- Distance piece between a robot's frame and its push handle; three feet share one curved rail.
- Datum: zero is the frame plate's rim, outward positive.
- The rim is round, 198.9 in radius, and only 10 high. At half its height it has an M6 thread, 17 deep, on the foot's axis.
- A plastic shell lies between, its outside at 3.1, with a Ø17 hole. It must not be clamped.
- The rail is a Ø20 rod with its near side at 57.1. It has a 90° conical seat there, Ø14 at the mouth, and an M6 screw comes through it from outside.
- Fingers need room between shell and rail.
- Worst load: 157 N sideways at the rail's middle, 67 out, all on one foot.
- Wiped with disinfectant. 900 a year.

One long M6 screw can clamp rail, foot and frame together, so the foot is simply a turned sleeve with a 6.6 mm bore. It is 6061 aluminium, anodised against cleaning agents.

A 16 mm spigot passes the shell and stands on the frame's rim. The 24 mm collar behind it starts at 3.6 mm, half a millimetre off the shell: it hides the hole, but no clamping force reaches the plastic.

From 19.6 mm the body tapers to 14 mm at the rail, which leaves the fingers more room. The last 3 mm is a 90° cone that centres itself in the rail's seat, so the round rod can't slide on it.

The spigot is the weakest section. Sideways, 157 N × 67 mm = 10.5 N m, and over its 390 mm³ that gives 27 MPa, a tenth of the yield.

The spigot's flat end doesn't bear all over, as the rim is round and only 10 mm high, so the screw's pull must keep the foot from tipping. Tightened to 7 N m, an M6 pulls with about 7 N m / (0.2 × 6 mm) = 5.8 kN, which balances the 10.5 N m at 1.8 mm off the axis. The rim reaches 5 mm up and down, and the spigot's face 7.5 mm to the sides, so the foot holds. On the round rim it can rock sideways by up to 1.8 / 198.9, or 0.5°: 0.6 mm at the rail.

CAD program (FreeCAD, mm):

```python
"""Handle foot. Its spigot stands on the top plate's rim, through the shell; its cone seats in the rail."""

import FreeCAD as App
import Part
from FreeCAD import Vector

SEAM = 0.5
BODY_R = 202
HANDLE_R = 266
HANDLE_D = 20
HANDLE_FOOT_D = 24
HANDLE_SPIGOT_D = 16
HANDLE_CONE_D = 14
PLATE_R = 198.9
CLEAR = {3: 3.4, 4: 4.5, 5: 5.5, 6: 6.6, 8: 9}


def profile(*points):
    """A half section (radius, z), to revolve about Z."""
    corners = [Vector(r, 0, z) for r, z in points]
    return Part.Face(Part.makePolygon(corners + corners[:1]))


bore, collar, rail, cone = CLEAR[6] / 2, BODY_R - PLATE_R + SEAM, HANDLE_R - HANDLE_D / 2 - PLATE_R, HANDLE_CONE_D / 2
foot = profile(
    (bore, 0),
    (HANDLE_SPIGOT_D / 2 - 0.5, 0), (HANDLE_SPIGOT_D / 2, 0.5),
    (HANDLE_SPIGOT_D / 2, collar),
    (HANDLE_FOOT_D / 2 - 0.5, collar), (HANDLE_FOOT_D / 2, collar + 0.5),
    (HANDLE_FOOT_D / 2, collar + 16),
    (cone, rail), (cone - 3, rail + 3), (bore, rail + 3),
).revolve(Vector(0, 0, 0), Vector(0, 0, 1), 360)

result = foot
Part.show(result)
```
